Job: close the back of a portable fibre splicer and bring outside air to the fan of its sleeve oven, without letting that air or any rain reach the electronics. (x from the centre plane, y rearward, z from the ground; mm.)

- Deck above, z 93.5: 2.9 tapping screws at (±20,55.7), driven from below.
- Base below, z 35.
- Body in front, 2.2 thick, ending 0.25 short of the line (y,z) = (46,35), (46.3,46), (50.3,47), (51,93.5). Inside, half its wall is rebated for 2 mm.
- Fan: 25 square, centred at (−38.7,47.5), underside z 93.5, about 1 l/s. Water from the oven drips through it.
- Two 5 mm sleeves through the sides at y 53, z 40 carry the base, 15 N each.
- A rubber lower bumper covers each side up to z 51.
- The battery slides out rearward below; its rib, 2 wide at x −34, reaches z 36.2.
- Outside faces flush with the body: x ±61.6 and y 63 at z 35, drawn in by 0.6° toward the top.
- 3,000 a year.

Air and water need a channel of their own, and the cheapest place for it is in the panel. Both are one PC-ABS injection moulding with a 2.2 outer wall and a 1.2 duct wall.

The duct opens upward under the fan, 22.2 wide. Its floor slopes by 18 in 26 down to z 70 at the back, so drips run rearward. The five inlet slots start at that same level and let the water out. They are 2.6 x 19 each, 247 mm² together, which gives about 4 m/s at 1 l/s.

The duct's rim lies 1.1 under the fan and closes on a frame of soft closed-cell foam 1.5 thick, which it squeezes by 0.4. A bare rim 0.1 under the fan would leak: the fan's 22.6 bore overhangs the duct by 0.2 at the sides, and water could creep out into the case. It could do so at the back too, where the duct's mouth ends at y 60.2, the fan at 60, and the deck's wall begins only at 60.5. So the foam's seat runs on to y 61.4, and the foam bridges that gap.

The deck's designer is asked for the frame: 24.6 wide and 26 long, with a 22.2 hole under the fan's bore. It is stuck under the fan and the deck's rear edge, from y 35.2 to 61.2, before the panel goes on. It also covers the fan's two unused screw holes, which open into the case. The rim slides in under the foam from behind: its outer edge is bevelled by 0.6 at the front and sides, and the foam must be faced with smooth film, or the frame is pushed off. Without the frame the duct is not sealed, so no panel may be fitted before it.

A lip of half the wall's thickness stands 2.2 forward of the panel's edge and reaches 1.7 into the body's rebate. It lines up both faces and covers most of the 0.5 gap between them. The panel slides on from behind, then two screws pull its top flange to the deck.

The sleeves pass through 5.1 holes. A notch 3 wide and 1.6 high in the lower edge lets the battery's rib through.

The model, in CadQuery:

```python
"""Rear panel."""

import cadquery as cq

WALL, DRAFT, TALL_DRAFT = 2.2, 1, 0.6
BODY_X, FRONT, REAR, CORNER = 61.6, -58, 63, 3.5
WAIST = 35
NECK = 93.5
SEAM = [(46, WAIST), (46.3, 46), (50.3, 47), (51, NECK)]  # y, z; its step lies behind the lower bumper
SEAM_LAP = 2
PANEL_SCREWS = [(20, 55.7), (-20, 55.7)]
SLEEVE_D = 5
LOWER_SCREWS = [(53, 40)]
FAN_AT = (-38.7, 47.5)
FAN_S = 25
DUCT_WALL, DUCT_FLOOR = 1.2, [(30, 88), (56, 70), (REAR, 70)]  # y, z
SEAL_GAP, RIM_BEVEL = 1.1, 0.6  # the gap takes a foam frame 1.5 thick, stuck under the fan
BATTERY_Y = (-47.5, 63)
KEY_X = -34


def across(points):
    """An outline in y and z, run along x."""
    return cq.Workplane("YZ").polyline(points).close().extrude(90, both=True)


def block(x0, x1, y0, y1, z0, z1, taper=0, r=0):
    """The outline lies at z0, and is drawn in by the taper on its way to z1."""
    outline = cq.Sketch().rect(x1 - x0, y1 - y0)
    if r:
        outline = outline.vertices().fillet(r).reset()
    solid = cq.Workplane("XY").placeSketch(outline).extrude(abs(z1 - z0), taper=taper)
    if z1 < z0:
        solid = solid.mirror("XY")
    return solid.translate(((x0 + x1) / 2, (y0 + y1) / 2, z0))


def sleeve(inset):
    return block(-BODY_X + inset, BODY_X - inset, FRONT + inset, REAR - inset, WAIST, NECK - inset, TALL_DRAFT, CORNER - inset)


def behind_seam(gap):
    return across([*((y + gap, z) for y, z in SEAM), (90, NECK), (90, WAIST)])


def seam_lip():
    """The rear panel's lip."""
    low, high, top = SEAM[2][0] - SEAM_LAP, SEAM[3][0] - SEAM_LAP, NECK - WALL - 0.2
    return sleeve(WALL / 2).intersect(across([(low, SEAM[1][1] - 1), (high, top), (55, top), (55, SEAM[1][1] - 1)]))


def side_walls():
    roof = cq.Workplane("XY", origin=(0, 0, NECK - WALL)).pushPoints(PANEL_SCREWS)
    return (
        sleeve(0)
        .cut(sleeve(WALL))
        .cut(block(-57, 57, -53.5, 58.5, NECK - 3, NECK, r=2))
        .union(roof.circle(8 / 2).extrude(WALL))
        .cut(roof.circle(3.2 / 2).extrude(WALL))
        .cut(cq.Workplane("YZ").pushPoints(LOWER_SCREWS).circle((SLEEVE_D + 0.1) / 2).extrude(70, both=True))
    )


def fan_duct(wall):
    """The way from the inlet slots to the fan, or with a wall its outside. Water that gets into the oven runs out over its floor."""
    (x, y), half = FAN_AT, FAN_S / 2 - 0.2 - DUCT_WALL + wall
    floor = [(along, z - 1.2 * wall) for along, z in DUCT_FLOOR]
    duct = block(x - half, x + half, y - half, REAR - WALL - 0.6 + wall, NECK - 0.1 if wall else NECK, 60, TALL_DRAFT, 1 + wall)
    return duct.intersect(across([*floor, (REAR, NECK), (floor[0][0], NECK)]))


def seal_seat():
    """Room for the foam frame under the fan and the deck's rear edge. Its floor is the duct's rim, bevelled to slide in under the foam."""
    (x, y), half, rim = FAN_AT, FAN_S / 2 - 0.2, NECK - SEAL_GAP
    room = block(x - half - 0.2, x + half + 0.2, y - half - 0.2, REAR - 1.6, NECK, rim - RIM_BEVEL, DRAFT)
    return room.cut(block(x - half, x + half, y - half, REAR + 5, rim - RIM_BEVEL, rim, 45, 1 + DUCT_WALL))


def key_groove():
    return block(KEY_X - 1.5, KEY_X + 1.5, BATTERY_Y[0] - 0.5, REAR + 5, WAIST, WAIST + 1.6, DRAFT)


# fan's inlet
inlet = (
    cq.Workplane("XY", origin=(FAN_AT[0], REAR - 2, DUCT_FLOOR[-1][1]))
    .rarray(4.3, 1, 5, 1)
    .rect(2.6, 4)
    .extrude(89 - DUCT_FLOOR[-1][1])
)

result = (
    side_walls()
    .intersect(behind_seam(0.25).union(seam_lip()))
    .union(fan_duct(DUCT_WALL))
    .cut(fan_duct(0))
    .cut(seal_seat())
    .cut(key_groove())
    .cut(inlet)
)
```
